- The outer arm's body for an assembly robot, 2,000 a year. It carries a vertical tool shaft 300 mm from the elbow axis, and houses the shaft's drives.
- Datum: elbow axis, at the joint with the cover above; heights in mm from there.
- Elbow reducer, from below: face at -43, 70 mm in diameter, sixteen M3 and a 3 mm dowel on 62 mm. Motor adapter, from above: face at -36.5, four M4 on 76 mm.
- Shaft's lower bearing: 56 mm body, flange seated at -54, six M4 on 64 mm. Upper bearing's carrier: seated at 0.
- A 6.35 mm plate with the motors lies flush with the joint.
- Also fixed to this arm: the cover, by four M3; a tool panel's foot, seated at 0 behind the elbow, by two M4 at 49.5 mm from the axis and 10.5 mm to each side; a 71 mm plate under the nose, seated at -71.4, by three M3 on 64 mm.
- The lower arm's top is at -69. On it, two 9.5 mm posts, 8 mm high under 5 mm screw heads, 58 mm inward from the elbow axis and 16 mm to each side, must stop this arm at 147° each way, through 6 mm pads.
- Loads: 350 N up or 100 N down at the shaft; 73 N m at the elbow.

The drives go in from above, and deck, nose, bosses and stop lug all belong to one body. At 2,000 a year that justifies a die, so the arm is an A380 tub, parted at the rim.

Seen from above, it is round about both axes, 55.5 mm in radius at the nose and 62.5 mm at the elbow. Walls are about 3.5 mm and the floor 4 mm, with three low cross ribs. The floor is thinnest on the nose's side towards the elbow, where it joins the lower bearing's shelf through a neck of 1.4 mm, 60 mm long. That is a quarter of the shelf's edge, and the rest is twice as thick. If the lower bearing took the whole 350 N, the neck would get at most a quarter, 88 N; 6 mm away at the screws, that gives 27 MPa in bending, against A380's yield of 160 MPa.

The elbow deck is 10 mm thick at the reducer; the reducer's seat leaves 6.5 mm, of which 3.3 mm lies under the sunk screw heads. Between their counterbores and the deck's bore stands a web of only 0.9 mm, which carries nothing. Round the seat the deck is cored from below to 4 mm, and to 3.5 mm beyond the adapter's face, save at the adapter's four bosses. Bosses for the motors' bed plate run out into the walls, which take their load. Those for the carrier stand 0.5 mm above their ribs, so it lies on milled pads alone.

A 15 mm wide lug under the elbow carries the pads at 57.5 mm radius, where 73 N m becomes 1.3 kN. Bearing and reducer seats are milled after casting, the reducer's with the arm standing on its milled pads, to keep the two axes true.

CAD program (FreeCAD, mm):

```python
"""Second arm."""

import math
import FreeCAD as App
import Part
from FreeCAD import Vector

ARM_2 = 300
LEAD_IN = 0.5
PITCH = {3: 0.5, 4: 0.7, 5: 0.8, 6: 1, 10: 1.5, 25: 1.5}
CLEAR = {3: 3.4, 4: 4.5, 5: 5.5, 6: 6.6, 10: 11}
COUNTERBORE = {3: 6, 4: 7.5, 5: 9, 6: 11}
PRESS = -0.02
REAM_STOCK = 0.2
MARK_WIDE = 1.587


def circle_of(diameter, count, start=0):
    return [(diameter / 2 * math.cos(a), diameter / 2 * math.sin(a)) for a in (math.radians(start + 360 * k / count) for k in range(count))]


def both_sides(points):
    return [(x, side * y) for x, y in points for side in (-1, 1)]


SIZE_20 = dict(spline=70, pilot=54, spline_bolts=circle_of(62, 16, 11.25), spline_pin=circle_of(62, 1))
UNIT_PIN = 3
ELBOW_ADAPTER_D = 86
ELBOW_ADAPTER_BOLTS = circle_of(76, 4)
QUILL_X = -ARM_2
NOSE_R, TAIL_R = 55.5, 62.5
BELLY, TUB_FLOOR, CAST_WALL, CAST_DRAFT = -54, -50, 3.5, 1.5
CHIN, CHIN_END, CHIN_EDGE = -56.5, -274, 1  # the nose hangs lower than the belly, as far back as the waist
FLOOR_CORNER, RIB_CORNER, LEDGE_CORNER, BOSS_CORNER = 1, 0.8, 0.6, 0.5
HULL = [(CHIN, 40.9, 51.6), (-14, 47, 54.3), (-12, 50.7, 57.7), (-7.5, 55.3, 62.3), (0, NOSE_R, TAIL_R)]  # level, radius at the nose, radius at the elbow
TUB = [(TUB_FLOOR, 38.3, 48.3), (-11.5, 43.6, 50.7), (-5.5, 49.8, 56.8), (4, 50.1, 57.1)]
LIP = [(-1, 52.7, 59.7), (3, 52.5, 59.5)]
NOSE_END, NOSE_BOSS_R = -73, 37.5
ELBOW_END, ELBOW_BOSS_R, ELBOW_POCKET_R = -67, 51, 47
WAIST, WAIST_TOP = [(-272, 66), (-272, 39), (-44, 41.5), (-27, 47), (-24, 66)], -33
NOTCHES, NOTCH_TOP = [(-254, -216), (-95, -55)], -5
LUG_REACH, LUG_HALF, LUG_END, LUG_WALL = 64, 7.5, -65, 5
PAD_AT = (-57.5, -60)
PAD_STEM = 4
MARK_PROUD = 1.2  # cast ribs behind the elbow and beside the nose
DECK_UNDER, DECK_SEAT, DECK_TOP, DECK_SINK, DECK_FRONT = -46.5, -43, -36.5, 3.2, 34
DECK_BORE = SIZE_20["pilot"] + 0.2  # stands clear of the adapter's spigot, which the circular spline alone centres
DECK_PIN = [(-y, x) for x, y in SIZE_20["spline_pin"]]  # the elbow unit lies a quarter turn round
RIBS, RIB_TOP = [-225, -181, -137], -46.5
BOSS_D, BOSS_THREAD, PIN_D, PIN_DEEP, NOSE_SHELF = 8, 10, 4, 11, 4.5
BOSS_PROUD = 0.5  # the upper bosses stand above their ribs, so that the nut carrier lies on milled pads alone
COVER_THREAD, NOSE_THREAD, FLANGE_THREAD, NOSE_SEAT_R = 6.5, 7.5, 11.2, 37.3
CARRIER_SCREWS, CARRIER_PINS = both_sides([(-24, 36.5), (35.5, 41)]), both_sides([(15, 42)])
BED_THICK = 6.35
BED_SCREWS, BED_PINS = both_sides([(-246, 39), (-225, 39), (-137, 41), (-27, 44)]), both_sides([(-85, 42.5)])
BED_BOSS_D = 9
BED_THREAD = 11.5
BED_PIN_D = 5
BRACKET_SCREWS = both_sides([(-50.3, 43), (49.5, 10.5)])
NOSE_PLATE_D = 71
NOSE_RECESS = 1.6
NOSE_SCREWS = circle_of(64, 3, 60)
RING_D = 56
RING_BOLTS = circle_of(64, 6, 30)
COVER_SCREWS = both_sides([(QUILL_X - 39.3, 30.1), (-162, 52.7)])

ORIGIN, X_AXIS, Z_AXIS = Vector(0, 0, 0), Vector(1, 0, 0), Vector(0, 0, 1)


def slope(degrees):
    return math.tan(math.radians(degrees))


def bend(points, k):
    """A corner, the directions to its neighbours, and half the angle between them."""
    corner, before, after = (Vector(p[0], p[1], 0) for p in (points[k], points[k - 1], points[(k + 1) % len(points)]))
    back, on = (before - corner).normalize(), (after - corner).normalize()
    return corner, back, on, back.getAngle(on) / 2


def outline(points, z=0):
    """A wire through corners (x, y) or (x, y, radius)."""
    level = Vector(0, 0, z)
    stops = []
    for k, (x, y, *radius) in enumerate(points):
        corner, back, on, half = bend(points, k)
        corner = corner + level
        if any(radius):
            r = radius[0]
            run = r / math.tan(half)
            middle = corner + (back + on).normalize() * (r / math.sin(half) - r)
            stops.append([corner + back * run, middle, corner + on * run])
        else:
            stops.append([corner])
    edges = []
    for k, stop in enumerate(stops):
        if len(stop) == 3:
            edges.append(Part.Arc(*stop).toShape())
        edges.append(Part.LineSegment(stop[-1], stops[(k + 1) % len(stops)][0]).toShape())
    return Part.Wire(edges)


def outset(points, by):
    """The corners (x, y, radius) of a convex outline, moved out."""
    moved = []
    for k, (x, y, radius) in enumerate(points):
        corner, back, on, half = bend(points, k)
        corner = corner - (back + on).normalize() * (by / math.sin(half))
        moved.append((corner.x, corner.y, radius + by))
    return moved


def drafted(points, z, height, draft):
    """A prism on a convex outline at z, which widens by its draft."""
    wide = outset(points, abs(height) * slope(draft))
    return Part.makeLoft([outline(points, z), outline(wide, z + height)], True, True)


def slot(x, y, angle, reach, d, z):
    """A slot's wire; (x, y) is the centre of its first end."""
    a = math.radians(angle)
    along, across = Vector(math.cos(a), math.sin(a), 0), Vector(-math.sin(a), math.cos(a), 0) * (d / 2)
    start = Vector(x, y, z)
    end = start + along * reach
    return Part.Wire([
        Part.Arc(start + across, start - along * (d / 2), start - across).toShape(),
        Part.LineSegment(start - across, end - across).toShape(),
        Part.Arc(end - across, end + along * (d / 2), end + across).toShape(),
        Part.LineSegment(end + across, start + across).toShape(),
    ])


def drafted_slot(x, y, angle, reach, d, z, height, draft):
    wide = d + 2 * abs(height) * slope(draft)
    return Part.makeLoft([slot(x, y, angle, reach, d, z), slot(x, y, angle, reach, wide, z + height)], True, True)


def upright(points):
    """A face through corners (x, z)."""
    return Part.Face(outline(points)).rotated(ORIGIN, X_AXIS, 90)


def across_arm(points):
    """A section (x, z) drawn right across the arm."""
    return upright(points).translated(Vector(0, -TAIL_R, 0)).extrude(Vector(0, 2 * TAIL_R, 0))


def turned(points):
    """Corners (radius, z), revolved about Z."""
    return upright(points).revolve(ORIGIN, Z_AXIS, 360)


def edges_at(shape, z):
    return [e for e in shape.Edges if abs(e.CenterOfMass.z - z) < 1e-4]


def round_seam(shape, body, tool, radius):
    """Round the edges along which the tool has met the body."""
    box = tool.BoundBox
    box.enlarge(0.1)
    old = Part.makeCompound([e for e in body.Edges + tool.Edges if not e.Degenerated])
    seam = []
    for e in shape.Edges:
        if e.Degenerated:
            continue
        point = e.valueAt(e.FirstParameter + 0.4 * (e.LastParameter - e.FirstParameter))
        if box.isInside(point) and old.distToShape(Part.Vertex(point))[0] > 1e-3:
            seam.append(e)
    return shape.makeFillet(radius, seam)


def pilot_depth(size, thread):
    return thread + 1.5 * PITCH[size] + 0.25


def stepped_hole(d, depth, drill, drill_depth):
    """A blind hole down from z = 0, with the drill's point."""
    return turned([(0, 0), (d / 2, 0), (d / 2, -depth), (drill / 2, -depth), (drill / 2, -drill_depth), (0, -drill_depth - 0.3 * drill)])


def tapped(size, thread):
    return stepped_hole(size, thread, size - PITCH[size], pilot_depth(size, thread))


def reamed(d, fit, depth):
    """A dowel's blind hole, drilled a little deeper than it is reamed."""
    return stepped_hole(d + fit, depth, d - REAM_STOCK, depth + 1)


def seat(d, depth):
    """A bore down from z = 0, with its lead-in."""
    return turned([(0, 0), (d / 2 + LEAD_IN, 0), (d / 2, -LEAD_IN), (d / 2, -depth), (0, -depth)])


def copies(tool, points, z):
    return [tool.translated(Vector(x, y, z)) for x, y in points]


def cylinders(d, height, points, z):
    return [Part.makeCylinder(d / 2, height, Vector(x, y, z)) for x, y in points]


def flipped(tool):
    return tool.rotated(ORIGIN, X_AXIS, 180)


def plan(level, nose, tail):
    """The arm seen from above: round about the quill and about the elbow, and straight between."""
    lean = math.asin((TAIL_R - NOSE_R) / ARM_2)
    front = Vector(QUILL_X - nose * math.sin(lean), nose * math.cos(lean), level)
    rear = Vector(-tail * math.sin(lean), tail * math.cos(lean), level)
    front_right, rear_right = Vector(front.x, -front.y, level), Vector(rear.x, -rear.y, level)
    return Part.Wire([
        Part.Arc(front, Vector(QUILL_X - nose, 0, level), front_right).toShape(),
        Part.LineSegment(front_right, rear_right).toShape(),
        Part.Arc(rear_right, Vector(tail, 0, level), rear).toShape(),
        Part.LineSegment(rear, front).toShape(),
    ])


def hull(rows):
    return Part.makeLoft([plan(*row) for row in rows], True, True)


def about_quill(points):
    return [(QUILL_X + x, y) for x, y in points]


TAPPED_BOSSES = about_quill(CARRIER_SCREWS) + [at for at in BRACKET_SCREWS if at[0] > 0]
BOSSES = [(TAPPED_BOSSES + about_quill(CARRIER_PINS), BOSS_D, 0, BOSS_PROUD), (BED_SCREWS + BED_PINS, BED_BOSS_D, -BED_THICK, 0)]  # places, diameter, level, height above the rib
PAD_SEATS = [(Vector(PAD_AT[0], way * (LUG_HALF + (PAD_AT[1] - LUG_END) * slope(CAST_DRAFT)), PAD_AT[1]),
              Vector(0, -way * math.cos(math.radians(CAST_DRAFT)), math.sin(math.radians(CAST_DRAFT)))) for way in (-1, 1)]  # place, direction into the lug


def outward(x, y):
    """The direction, in degrees, from a place in the second arm to the nearest wall."""
    return math.degrees(math.atan2(y, x - min(max(x, QUILL_X), 0)))


def tied_boss(x, y, d, z, height, draft, reach=22):
    """A boss that runs out into the nearest wall."""
    return drafted_slot(x, y, outward(x, y), reach, d, z, height, draft)


def waist_cutter(grow=0):
    """The two steps under the arm; grown by a wall, the ledges that they leave inside."""
    steps = []
    for side in (-1, 1):
        corners = outset([(x, side * y, 2) for x, y in WAIST], grow)
        step = drafted(corners, WAIST_TOP + grow, BELLY - WAIST_TOP - grow - 1, 2)
        if not grow:
            step = step.makeFillet(1.5, edges_at(step, WAIST_TOP))
        steps.append(step)
    return Part.makeCompound(steps)


def notch_cutter(grow=0):
    """The four gaps in the rim's underside; grown by a wall, the lands above them."""
    gaps = []
    for side in (-1, 1):
        for start, end in NOTCHES:
            wall = [HULL[1][2] + (HULL[1][2] - HULL[1][1]) * x / ARM_2 + 0.6 - grow for x in (start, end)]
            corners = [(start - grow, wall[0]), (end + grow, wall[1]), (end + grow, 70), (start - grow, 70)]
            gaps.append(drafted([(x, side * y, 1 + grow / 2) for x, y in corners], NOTCH_TOP + grow, -11 - grow, 1.5))
    return Part.makeCompound(gaps)


def cored_out(x, inner, outer, low, high, bosses):
    """A hollow that the die sinks into the underside; it leaves bosses (places, diameter) tied to its wall."""
    lean = (high - low) * slope(2)
    hollow = turned([(inner, low), (outer, low), (outer - lean, high, 1), (inner + lean, high, 1) if inner else (0, high)])
    hollow = hollow.rotated(ORIGIN, Z_AXIS, 90)  # the seam falls inside a boss
    for places, d in bosses:
        for u, v in places:
            hollow = hollow.cut(drafted_slot(u, v, math.degrees(math.atan2(v, u)), 10, d, low, high - low, 2))
    return hollow.removeSplitter().translated(Vector(x, 0, 0))


def deck_outline(grow, z):
    """The deck round the elbow, which runs out into both walls."""
    r, x, y = ELBOW_BOSS_R - 1.4 + grow, DECK_FRONT + grow, TAIL_R + grow
    neck = math.sqrt(r ** 2 - x ** 2)
    right = [Vector(x, neck, z), Vector(x, y, z), Vector(-x, y, z), Vector(-x, neck, z)]
    left = [Vector(-x, -neck, z), Vector(-x, -y, z), Vector(x, -y, z), Vector(x, -neck, z)]
    edges = [Part.Arc(left[-1], Vector(r, 0, z), right[0]).toShape()]
    edges += [Part.LineSegment(a, b).toShape() for a, b in zip(right, right[1:])]
    edges.append(Part.Arc(right[-1], Vector(-r, 0, z), left[0]).toShape())
    edges += [Part.LineSegment(a, b).toShape() for a, b in zip(left, left[1:])]
    return Part.Wire(edges)


def second_arm_skin():
    skin = hull(HULL)
    belly = [(CHIN_END, CHIN), (CHIN_END + 1, BELLY, CHIN_EDGE), (TAIL_R, BELLY), (TAIL_R, CHIN)]
    skin = skin.cut(across_arm(belly)).removeSplitter()
    skin = skin.makeFillet(CHIN_EDGE, edges_at(skin, CHIN))
    skin = skin.fuse(hull(LIP)).removeSplitter()
    skin = skin.cut(waist_cutter()).removeSplitter()
    skin = skin.cut(notch_cutter()).removeSplitter()
    elbow = Part.makeCone(ELBOW_BOSS_R, ELBOW_BOSS_R + 0.5, BELLY + 1 - ELBOW_END, Vector(0, 0, ELBOW_END))
    skin = skin.fuse(elbow).removeSplitter()
    nose = turned([(0, NOSE_END), (NOSE_BOSS_R, NOSE_END, 0.8), (NOSE_BOSS_R + 1.1, BELLY + 1), (0, BELLY + 1)])
    nose = nose.translated(Vector(QUILL_X, 0, 0))
    skin = round_seam(skin.fuse(nose).removeSplitter(), skin, nose, RIB_CORNER)
    lug = [(-LUG_REACH, -LUG_HALF, 1.5), (20 - LUG_REACH, -LUG_HALF, 1.5), (20 - LUG_REACH, LUG_HALF, 1.5), (-LUG_REACH, LUG_HALF, 1.5)]
    skin = skin.fuse(drafted(lug, LUG_END, BELLY - LUG_END + 1, CAST_DRAFT)).removeSplitter()
    length = 2 * MARK_PROUD - MARK_WIDE
    for x, y, angle, low in ((ELBOW_BOSS_R - length / 2, 0, 0, ELBOW_END), (QUILL_X, NOSE_BOSS_R - length / 2, 90, NOSE_END)):
        skin = skin.fuse(drafted_slot(x, y, angle, length, MARK_WIDE, low + 1, BELLY - low, CAST_DRAFT)).removeSplitter()
    skin = skin.cut(Part.makeCone(ELBOW_POCKET_R, ELBOW_POCKET_R - 0.4, DECK_UNDER - ELBOW_END, Vector(0, 0, ELBOW_END))).removeSplitter()
    skin = skin.cut(cored_out(0, SIZE_20["spline"] / 2 + 2.5, ELBOW_POCKET_R - 0.4, DECK_UNDER, DECK_TOP - 4, [(ELBOW_ADAPTER_BOLTS, BOSS_D)])).removeSplitter()
    skin = skin.cut(cored_out(QUILL_X, 0, NOSE_BOSS_R - 3.3, NOSE_END, BELLY - NOSE_SHELF, [(RING_BOLTS, BOSS_D - 1), (NOSE_SCREWS, BOSS_D - 2)])).removeSplitter()
    return skin.cut([Part.makeCone(6.4, 6.6, 4, Vector(x, y, 0)) for x, y in COVER_SCREWS]).removeSplitter()


def second_arm_room():
    """The inside of the tub."""
    room = hull(TUB)
    room = room.makeFillet(FLOOR_CORNER, edges_at(room, TUB_FLOOR))
    ledges = waist_cutter(CAST_WALL)
    room = round_seam(room.cut(ledges).removeSplitter(), room, ledges, LEDGE_CORNER)
    room = room.cut(notch_cutter(CAST_WALL)).removeSplitter()
    depth = DECK_TOP + 1 - TUB_FLOOR
    deck = Part.makeLoft([deck_outline(0, DECK_TOP - 0.5), deck_outline(depth * slope(2), DECK_TOP - 0.5 - depth)], True, True)
    room = round_seam(room.cut(deck).removeSplitter(), room, deck, BOSS_CORNER)
    room = room.cut(Part.makeCone(ELBOW_ADAPTER_D / 2 + 0.6, ELBOW_ADAPTER_D / 2 + 0.5, 1, Vector(0, 0, DECK_TOP - 1))).removeSplitter()
    for x in RIBS:
        rib = across_arm([(x - 1.9, TUB_FLOOR - 1), (x + 1.9, TUB_FLOOR - 1), (x + 1.4, RIB_TOP, 1), (x - 1.4, RIB_TOP, 1)])
        room = round_seam(room.cut(rib).removeSplitter(), room, rib, RIB_CORNER)
    for places, d, level, proud in BOSSES:
        rib = level - proud
        for x, y in places:
            boss = tied_boss(x, y, d, rib, TUB_FLOOR - rib - 1, 1)
            less = room.cut(boss).removeSplitter()
            if QUILL_X < x < 0:
                less = round_seam(less, room, boss, BOSS_CORNER)
            room = less
        if proud:
            room = room.cut([Part.makeCone(d / 2 - 0.05, d / 2 - 0.1, proud, Vector(x, y, rib)) for x, y in places]).removeSplitter()
    for x, y in COVER_SCREWS:
        room = room.cut(tied_boss(x, y, BOSS_D - 1, 0, -20, CAST_DRAFT)).removeSplitter()
    # the lug is cored from inside
    wide = 2 * (LUG_HALF - LUG_WALL)
    length = LUG_REACH - ELBOW_BOSS_R - 2 * CAST_WALL + 1 - wide
    core = drafted_slot(-(LUG_REACH + ELBOW_BOSS_R) / 2 + 0.5 - length / 2, 0, 0, length, wide, LUG_END + CAST_WALL, TUB_FLOOR - LUG_END, 2)
    room = room.fuse(core).removeSplitter()
    nose_seat = Part.makeCone(NOSE_SEAT_R, NOSE_SEAT_R + 0.25, TUB_FLOOR + 0.5 - BELLY, Vector(QUILL_X, 0, BELLY))
    return room.fuse(nose_seat).removeSplitter()


arm = second_arm_skin().cut(second_arm_room()).removeSplitter()

deck_thick = DECK_TOP - DECK_UNDER
arm = arm.cut(flipped(seat(SIZE_20["spline"], DECK_SEAT - DECK_UNDER)).translated(Vector(0, 0, DECK_UNDER)))
arm = arm.cut(seat(DECK_BORE, deck_thick).translated(Vector(0, 0, DECK_TOP)))
arm = arm.cut(cylinders(COUNTERBORE[3], DECK_SINK, SIZE_20["spline_bolts"], DECK_TOP - DECK_SINK))
arm = arm.cut(cylinders(CLEAR[3], deck_thick, SIZE_20["spline_bolts"], DECK_UNDER))
arm = arm.cut(cylinders(4, deck_thick, ELBOW_ADAPTER_BOLTS, DECK_UNDER))
arm = arm.cut(cylinders(UNIT_PIN + PRESS, deck_thick, DECK_PIN, DECK_UNDER))

arm = arm.cut(seat(RING_D, BELLY - NOSE_END).translated(Vector(QUILL_X, 0, BELLY)))
arm = arm.cut(copies(tapped(4, FLANGE_THREAD), about_quill(RING_BOLTS), BELLY))
arm = arm.cut(Part.makeCylinder(NOSE_PLATE_D / 2 + 0.2, NOSE_RECESS, Vector(QUILL_X, 0, NOSE_END)))
arm = arm.cut(copies(flipped(tapped(3, NOSE_THREAD)), about_quill(NOSE_SCREWS), NOSE_END + NOSE_RECESS))

arm = arm.cut(copies(tapped(4, BOSS_THREAD), TAPPED_BOSSES, 0))
arm = arm.cut(copies(tapped(3, COVER_THREAD), COVER_SCREWS, 0))
arm = arm.cut(copies(tapped(5, BED_THREAD), BED_SCREWS, -BED_THICK))
for d, places, level in ((PIN_D, about_quill(CARRIER_PINS), 0), (BED_PIN_D, BED_PINS, -BED_THICK)):
    arm = arm.cut(copies(reamed(d, PRESS, PIN_DEEP), places, level))
for place, inward in PAD_SEATS:
    arm = arm.cut(Part.makeCylinder(PAD_STEM / 2, LUG_HALF + 1, place, inward))

result = arm.removeSplitter()
Part.show(result)
```
